Spills run down the arm and collect at its lowest moving seam. We need a ring there that closes the gap round the drive's casing and gives the foot's seal something to run on.

Heights are from the ring's underside. The casing is 101.88 mm in diameter and starts at 0.5 mm. It has two M3 threads, 5.5 mm deep and opposite each other, at 6.9 mm. The housing's mouth is at 14 mm: 110 mm outside, 102 mm bore with a 0.5 mm chamfer. Stay within those 110 mm.

From below, a rubber lip presses on the underside between radius 53.3 and 54.1 mm. The ring turns over it, up to 360° each way at 120°/s. No liquid may reach the casing's front or its screws, even through the ring's own fixing holes. It is hosed nightly; 500 a year.

A lip needs a track without a joint, so this is one closed ring, turned from 6061 tube: 102 mm bore, 109 mm outside, 13.8 mm high. The underside stays as turned, and paint goes on the outside only.

Two leak paths remain, along the casing and at the housing's mouth. A groove in the bore at 3 mm takes a 1.5 mm O-ring against the casing. At the top, a 2.6 mm chamfer inside the bore squeezes a 2 mm O-ring against mouth and casing together.

Both fixing holes lie between the two rings. Water that creeps past a screw is trapped there and reaches neither the casing's front nor the housing. The groove ends 1.15 mm below the holes. Countersinks put the heads just under the surface, in a wall of 3.5 mm. The 0.2 mm left below the housing's mouth keeps the ring from being clamped out of square.

CAD program (CadQuery, mm):

```python
"""Base collar."""

import cadquery as cq

CASE_PLAY = 0.12  # of a drive in its housing
EDGE = 0.3  # broken edge
SEAM_GAP = 0.2  # at a fixed seam
O_RING = 1.5
THICK_O_RING = 2
GLAND = 1.4  # the chamfer that squeezes an O-ring by 18 %, in cords
GROOVE = (0.8, 1.4)  # depth and width of a groove that squeezes it by 20 %, in cords
CLEAR = {3: 3.4, 4: 4.5, 5: 5.5, 6: 6.6, 8: 9}

BAND_THICK = 3.5
COLLAR_GROOVE_Z = 3

# The large drive
case_d = 102
spigot_length = 14

band_r = case_d / 2 + BAND_THICK
band_width = spigot_length - SEAM_GAP


def countersink(d, sunk=0.0):
    return 2.24 * d + 2 * sunk


# The ring's half section, from its underside up. The foot's seal runs on that unbroken underside.
# Its upper chamfer is the gland of an O-ring against the housing's mouth.
bore, r, top = case_d / 2, band_r, band_width
gland = GLAND * THICK_O_RING - SEAM_GAP
collar = (
    cq.Workplane("XZ")
    .polyline([
        (bore + EDGE, 0), (r - EDGE, 0),
        (r, EDGE), (r, top - EDGE),
        (r - EDGE, top), (bore + gland, top),
        (bore, top - gland), (bore, EDGE),
    ])
    .close()
    .revolve(360, (0, 0, 0), (0, 1, 0))
)

# Its O-ring lies under the two screws' holes.
mouth = (case_d - CASE_PLAY) / 2
floor = mouth + GROOVE[0] * O_RING
start = COLLAR_GROOVE_Z - GROOVE[1] * O_RING / 2
end = COLLAR_GROOVE_Z + GROOVE[1] * O_RING / 2
groove = (
    cq.Workplane("XZ")
    .polyline([(mouth, start), (floor, start), (floor, end), (mouth, end)])
    .close()
    .revolve(360, (0, 0, 0), (0, 1, 0))
)
collar = collar.cut(groove)

for side in (1, -1):
    plane = cq.Plane(origin=(side * band_r, 0, band_width / 2), xDir=(0, 1, 0), normal=(side, 0, 0))
    collar = (
        collar.copyWorkplane(cq.Workplane(plane))
        .pushPoints([(0, 0)])
        .cskHole(CLEAR[3], countersink(3, 0.2), 90, depth=BAND_THICK + 0.5)
    )

result = collar
```
